- Job: close a toy gearbox and carry its pins' and axles' front ends. 300,000 a year, used on carpet.
- Datum: midway between the wheel axes; x along, y up, z outward from the seam. Millimetres.
- Pins, 2 mm, ending at z = 7.3: (0, 7.3), (±11.5, 8.5), (±24.3, 7.5). The centre gear's hub ends at z = 1.8, all others at 5.4.
- Axles, 2.5 mm with 0.5 points, ending at z = 10: (±38.7, 0). Before closing, their tips can lean 1 mm.
- Gear rims to clear: 19.6 across up to z = 1.1 at (±11.5, 8.5); 21.2 up to z = 5.2 at (±24.3, 7.5); 13.3 up to z = 5.2 on the axles; 5.8 round the motor's shaft, from y = 15.6 to 18.6.
- Upright motor on the seam: can 20 × 15 × 25, front face y = 21.6, end bosses 6 and 10. Solder tags, (±5.8, 43.4), must stay reachable; block between them to z = 9.
- Case: outline at the seam with sole y = -5.1, roof y = 19.8, shoulders of radius 12 ending at x = ±38, and round the axles arches of radius 13.3, cut off at the sole, and lobes of radius 8.4; above the roof a step to y = 21.1 between x = ±12.8, and the motor's tower, 23 across, to y = 49.3; wall 1.2, the tower's 1.35, with a lip along its inner side 0.5 thick, 0.8 high, broken 4.2 each way from the screws and between the inner two, and on the tower only from y = 26 to 45; pegs 1.4 × 0.9 at (±8.4, 48.9); pilots for 2 mm screws, heads 3.5, at (±12.8, 21.1), (±39.1, 14).
- Shoe: 5.7 holes on the axles, wall at z = 9.5; motor socket 23.2 round.

The cover has to drop over five pins, two leaning axles and two pegs in one move. Each 2.7 mm axle bore therefore starts with a 0.8 mm funnel, which catches a pointed tip up to 1.4 mm off centre. The pin seats are 2.1 mm slip fits with small lead-ins.

ABS, injection moulded, suits a thin shell with bosses. All features draw along z, including the 18.2 × 7.8 mm window over the solder tags, so the mould needs no slides. The shell is 7.2 mm deep with 1.2 mm walls, and its motor tower 9 mm deep with 1.35 mm walls. Caps over the pins reach 8.7 mm, inside the shoe's wall, and 5.5 mm axle bosses run on to 11.6 mm to enter its holes.

Thrust bosses stop 0.3 mm short of the gears on pins and 0.25 mm short of those on axles. The screw heads sit in 4.3 mm counterbores, and a rebate takes the case's lip with 0.15 mm of play.

The part in build123d (millimetres):

```python
"""Cover."""

from functools import cache
from math import copysign, radians, sqrt, tan
from build123d import *

AXLE, IDLER, STEP, CROWN = (38.7, 0), (24.3, 7.5), (11.5, 8.5), (0, 7.3)
INNER_EAR, OUTER_EAR, PEG = (12.8, 21.1), (39.1, 14), (8.4, 48.9)
WALL, DRAFT, EDGE_R, BOSS_EDGE_R, LEAD_IN = 1.2, 1, 0.8, 0.5, 0.3
SOLE, ROOF, HALF_DEPTH = -5.1, 19.8, 7.2
SHOULDER_X, SHOULDER_R = 26, 12
ARCH_R = 13.3
LOBE_R = 8.4
TOWER_D, TOWER_FLAT, TOWER_TOP, TOWER_WALL = 23, 9, 49.3, 1.4
TOWER_EDGE_R, TOWER_BLEND_R = 1.2, 2.5
WINDOW_W, WINDOW_LOW, WINDOW_HIGH = 18.2, 39.1, 46.9
HUMP_D = 3.8
HUMP_TOP = 1.8
CAP_D, CAP_TOP = 5, 8.7
AXLE_BOSS_D, AXLE_BOSS_TOP = 5.5, 11.6
EAR_D, EAR_TOP, COUNTERBORE_D = 6.4, 5, 4.3
NOTCH = 0.6
LIP_W, LIP_H, LIP_PLAY, LIP_BREAK_D = 0.5, 0.8, 0.15, 8.4  # stepped seam, broken at the ears
TOWER_LIP, LIP_END_PLAY = (26, 45), 0.2
PEG_D, PEG_H, PEG_PLAY, PEG_BOSS_D, STOP_W = 1.4, 0.9, 0.2, 2.9, 0.9
INSIDE_R = 0.3
THRUST_D = 4.6
LAND = 2.4
NECK_W = 19
SCREW_SEAT = 2.8
CLEARANCE_D = 2.3
CAN_D, CAN_FLATS, CAN_L, MOTOR_FACE = 20, 15, 25, 21.6
MOTOR_PLAY, MOTOR_END_PLAY = 0.15, 0.2
NOSE_PINCH = 0.04  # the inner screws draw the saddles shut on the motor's nose
NOSE_D = 6
TAIL_D = 10
FRONT_THRUST = 5.4
CROWN_FRONT = 1.8
FRONT_PLAY = 0.3
AXLE_END_PLAY = 0.25
PIN_END_PLAY = 0.5
STEP_FACE = (-1.1, 1.1)
PIN_D, PIN_L, PIN_BACK = 2, 16, -8.7  # ISO 2338, pressed to the floor of the case's seats, a slip fit in the cover's
BORE_LEAD = 0.2
RUNNING_PLAY = 0.2
SLIP_PLAY = 0.1
AXLE_D = 2.5
AXLE_FUNNEL = 0.8
LOBE_LEAD = 0.5
PIN_SEAT, SOCKET_DEPTH = PIN_BACK + PIN_L + PIN_END_PLAY, PEG_H + PEG_PLAY
SLOPE = tan(radians(DRAFT))
ON_BASE = (Align.CENTER, Align.CENTER, Align.MIN)


def both(*places):
    """The places at both ends of the foot."""
    return [(side * x, y) for x, y in places for side in (-1, 1)]


AXLES, EARS, PEGS = both(AXLE), both(INNER_EAR, OUTER_EAR), both(PEG)
PINS = [CROWN, *both(STEP, IDLER)]


def posts(places, d, root, tip, mode=Mode.ADD):
    """Round posts or pockets, d across at the root and drafted toward the tip."""
    with Locations(*[(x, y, root) for x, y in places]):
        Cone(d / 2, d / 2 - abs(tip - root) * SLOPE, abs(tip - root), rotation=(180 * (tip < root), 0, 0), align=ON_BASE, mode=mode)


def lead_ins(places, d, mouth, inward, lead=LEAD_IN):
    """Chamfers at the mouths of holes that run up (1) or down (-1)."""
    with Locations(*[(x, y, mouth) for x, y in places]):
        Cone(d / 2 + lead, d / 2, lead, rotation=(180 * (inward < 0), 0, 0), align=ON_BASE, mode=Mode.SUBTRACT)


def holes(places, d, mouth, end, lead=LEAD_IN, land=LAND, relief=0):
    """Cored holes: a lead-in at the mouth, a drafted guide (relieved before a press seat), and a straight land at the far end."""
    way, guide = copysign(1, end - mouth), max(abs(end - mouth) - land, 0)
    with Locations(*[(x, y, min(mouth, end)) for x, y in places]):
        Cylinder(d / 2, abs(end - mouth), align=ON_BASE, mode=Mode.SUBTRACT)
    if guide:
        posts(places, d + 2 * (relief + guide * SLOPE), mouth, mouth + way * guide, Mode.SUBTRACT)
    if relief:
        lead_ins(places, d, mouth + way * guide, way, relief)
    lead_ins(places, d, mouth, way, lead + relief + guide * SLOPE)


def axle_bearings(mouth, end, lead):
    """The axles' bores, straight from the lead-in to the boss's end."""
    holes(AXLES, AXLE_D + RUNNING_PLAY, mouth, end, lead, land=end - mouth)


def strip(width, low, high, x=0, mode=Mode.ADD):
    """A rectangle between two heights."""
    with Locations((x, (low + high) / 2)):
        Rectangle(width, high - low, mode=mode)


def edges_at(part, level):
    """The edges that lie flat at a level."""
    return part.edges().filter_by(lambda edge: all(abs((edge @ t).Z - level) < 1e-4 for t in (0, 0.4, 1)))


def body_outline(inset=0):
    """The gear room's side: flat sole, flat roof and round shoulders."""
    with BuildSketch() as outline:
        strip(2 * (SHOULDER_X + SHOULDER_R - inset), SOLE + inset, ROOF - inset)
        fillet(outline.vertices().group_by(Axis.Y)[-1], SHOULDER_R - inset)
    return outline.sketch


def arch_outline(inset=0):
    """Both wheel arches, cut off at the sole."""
    with BuildSketch() as outline:
        with Locations(*AXLES):
            Circle(ARCH_R - inset)
        strip(4 * AXLE[0], -2 * ARCH_R, SOLE + inset, mode=Mode.SUBTRACT)
    return outline.sketch


def seam_outline(inset=0):
    """Body, arches and the lobes under the axle gears."""
    with BuildSketch() as outline:
        add([body_outline(inset), arch_outline(inset)])
        with Locations(*AXLES):
            Circle(LOBE_R - inset)
    return outline.sketch


def lip_outline(play=0, end_play=0):
    """The tongue on the inner half of the wall; with play, the rebate that takes it."""
    with BuildSketch() as lip:
        add(seam_outline(WALL - LIP_W - play))
        add(seam_outline(WALL + 2 * play), mode=Mode.SUBTRACT)
        for x, y in EARS:
            reach = LIP_BREAK_D / 2 - end_play
            strip(2 * reach, y - reach, y + reach, x, Mode.SUBTRACT)
        strip(2 * INNER_EAR[0], CROWN[1], ROOF, mode=Mode.SUBTRACT)
        for side in (-1, 1):
            strip(LIP_W + 2 * play, TOWER_LIP[0] - end_play, TOWER_LIP[1] + end_play, side * (CAN_D / 2 + MOTOR_PLAY + LIP_W / 2))
    return lip.sketch


def half_can(d, flat, low, high):
    """Half of an upright, flatted drum with drafted ends."""
    with BuildPart() as can:
        with BuildSketch():
            strip(2 * d, low, high)
        extrude(amount=flat, taper=DRAFT)
        Cylinder(d / 2, 3 * high, rotation=(90, 0, -90), mode=Mode.INTERSECT)
    return can.part


def tower(hump_top):
    """Half of the motor tower, with the humps for the pegs."""
    with BuildPart() as half:
        add(half_can(TOWER_D, TOWER_FLAT, ROOF, TOWER_TOP))
        fillet(edges_at(half, TOWER_FLAT).filter_by(Axis.Y), TOWER_BLEND_R)
        for end, radius in ((-1, TOWER_EDGE_R), (0, EDGE_R)):
            fillet(half.faces().sort_by(Axis.Y)[end].edges().filter_by(lambda edge: edge.center().Z > 1), radius)
        add(bosses(PEGS, HUMP_D, 0, hump_top, EDGE_R))
    return half.part


def bosses(places, d, root, top, edge_r=BOSS_EDGE_R):
    """Drafted bosses or pockets with a rounded edge at the top."""
    with BuildPart() as row:
        posts(places, d, root, top)
        fillet(edges_at(row, top), edge_r)
    return row.part


@cache
def motor_room():
    """Half of the seat of a 130 motor: flats against turning, saddles for its two bearing bosses, stops over its end cap."""
    nose, tail = (NOSE_D - NOSE_PINCH) / 2, (TAIL_D + MOTOR_PLAY) / 2
    with BuildPart() as room:
        add(half_can(CAN_D + 2 * MOTOR_PLAY, CAN_FLATS / 2 + MOTOR_PLAY, MOTOR_FACE - CAN_FLATS / 2 * SLOPE, TOWER_TOP - TOWER_WALL))
        with BuildSketch(Plane.XY.offset(TOWER_FLAT)):
            for x, y in PEGS:
                strip(STOP_W + TOWER_FLAT * SLOPE, MOTOR_FACE + CAN_L + MOTOR_END_PLAY, y, x)
        extrude(amount=-TOWER_FLAT, taper=DRAFT, mode=Mode.SUBTRACT)
        posts(PEGS, PEG_BOSS_D + 2 * TOWER_FLAT * SLOPE, TOWER_FLAT, 0, Mode.SUBTRACT)
        for r, low, high in ((nose, ROOF, MOTOR_FACE + 1), (tail, MOTOR_FACE + CAN_L, TOWER_TOP)):
            with BuildSketch(Plane.XZ.offset(-high)):
                Circle(r)
            extrude(amount=high - low)
        with BuildSketch():  # the rounded mouth of the opening on top
            strip(tail + BOSS_EDGE_R, TOWER_TOP - BOSS_EDGE_R, TOWER_TOP, (tail + BOSS_EDGE_R) / 2)
            with Locations((tail + BOSS_EDGE_R, TOWER_TOP - BOSS_EDGE_R)):
                Circle(BOSS_EDGE_R, mode=Mode.SUBTRACT)
        revolve(axis=Axis.Y)
        split(bisect_by=Plane.XY)
    return room.part


@cache
def cover_room():
    with BuildPart() as room:
        with BuildSketch():
            add(seam_outline(WALL))
            strip(NECK_W, CROWN[1], MOTOR_FACE - TOWER_WALL)
            with Locations(*both(OUTER_EAR)):
                Circle(EAR_D / 2, mode=Mode.SUBTRACT)
        extrude(amount=HALF_DEPTH - WALL, taper=DRAFT)
        fillet(edges_at(room, HALF_DEPTH - WALL), INSIDE_R)
        posts(both(INNER_EAR), EAR_D, HALF_DEPTH, STEP_FACE[1] + 2 * FRONT_PLAY, Mode.SUBTRACT)
        add(motor_room())
    return room.part


@cache
def rebate():
    """The step that takes the case's lip. In the lobes its ledge is chamfered, to slide over the axle gears."""
    depth, mouth = LIP_H + LIP_END_PLAY, LOBE_R - WALL + LOBE_LEAD
    with BuildPart() as step:
        extrude(lip_outline(LIP_PLAY, LIP_END_PLAY), depth, dir=(0, 0, 1))
        with Locations(*[(x, y, depth) for x, y in AXLES]):
            Cone(mouth, mouth - WALL, WALL, align=ON_BASE)
    return step.part


@cache
def window():
    """The opening over the motor's solder tags."""
    with BuildPart() as opening:
        with BuildSketch(Plane.XY.offset(TOWER_FLAT)):
            strip(WINDOW_W, WINDOW_LOW, WINDOW_HIGH)
        extrude(amount=-TOWER_FLAT / 2, taper=DRAFT)
    return opening.part


@cache
def counterbore():
    """The room for a screw's head. It runs on through the cover's edge as a scallop with a rounded mouth."""
    mouth = COUNTERBORE_D / 2 + (HALF_DEPTH - SCREW_SEAT) * SLOPE
    with BuildPart() as room:
        with BuildSketch(Plane.XZ):
            with BuildLine():
                side = Polyline((mouth + EDGE_R, HALF_DEPTH), (0, HALF_DEPTH), (0, SCREW_SEAT), (COUNTERBORE_D / 2, SCREW_SEAT), (mouth, HALF_DEPTH - 1.2 * EDGE_R))
                TangentArc(side @ 1, side @ 0, tangent=side % 1)
            make_face()
        revolve(axis=Axis.Z)
    return room.part


@cache
def make_cover():
    """The shallow half, with the window and the counterbored ears."""
    inside = HALF_DEPTH - WALL
    with BuildPart() as cover:
        with BuildSketch():
            add(seam_outline())
            strip(2 * INNER_EAR[0], CROWN[1], INNER_EAR[1])
        extrude(amount=HALF_DEPTH, taper=DRAFT)
        fillet(edges_at(cover, HALF_DEPTH), EDGE_R)
        add(tower(HUMP_TOP))
        add(bosses(EARS, EAR_D, 0, EAR_TOP, LEAD_IN))
        add(bosses(PINS, CAP_D, HALF_DEPTH, CAP_TOP))
        add(bosses(AXLES, AXLE_BOSS_D, HALF_DEPTH, AXLE_BOSS_TOP, EDGE_R))
        add([cover_room(), window()], mode=Mode.SUBTRACT)

        # Thrust bosses and seats of pins and axles
        for places, level in (([CROWN], CROWN_FRONT), (both(STEP, IDLER), FRONT_THRUST)):
            posts(places, THRUST_D, inside, level + FRONT_PLAY)
            holes(places, PIN_D + SLIP_PLAY, level + FRONT_PLAY, PIN_SEAT)
        posts(AXLES, AXLE_BOSS_D, inside, FRONT_THRUST + AXLE_END_PLAY)
        axle_bearings(FRONT_THRUST + AXLE_END_PLAY, AXLE_BOSS_TOP, AXLE_FUNNEL)

        with Locations(*EARS):
            add(counterbore(), mode=Mode.SUBTRACT)
        holes(EARS, CLEARANCE_D, 0, SCREW_SEAT, BORE_LEAD)
        holes(PEGS, PEG_D + PEG_PLAY, 0, SOCKET_DEPTH, BORE_LEAD)
        add(rebate(), mode=Mode.SUBTRACT)
        with Locations(*both((AXLE[0] + sqrt(ARCH_R**2 - SOLE**2), SOLE))):  # notches at the seam's ends
            Box(2 * NOTCH, 2 * NOTCH, 2 * NOTCH, mode=Mode.SUBTRACT)
    return cover.part


result = make_cover()
```
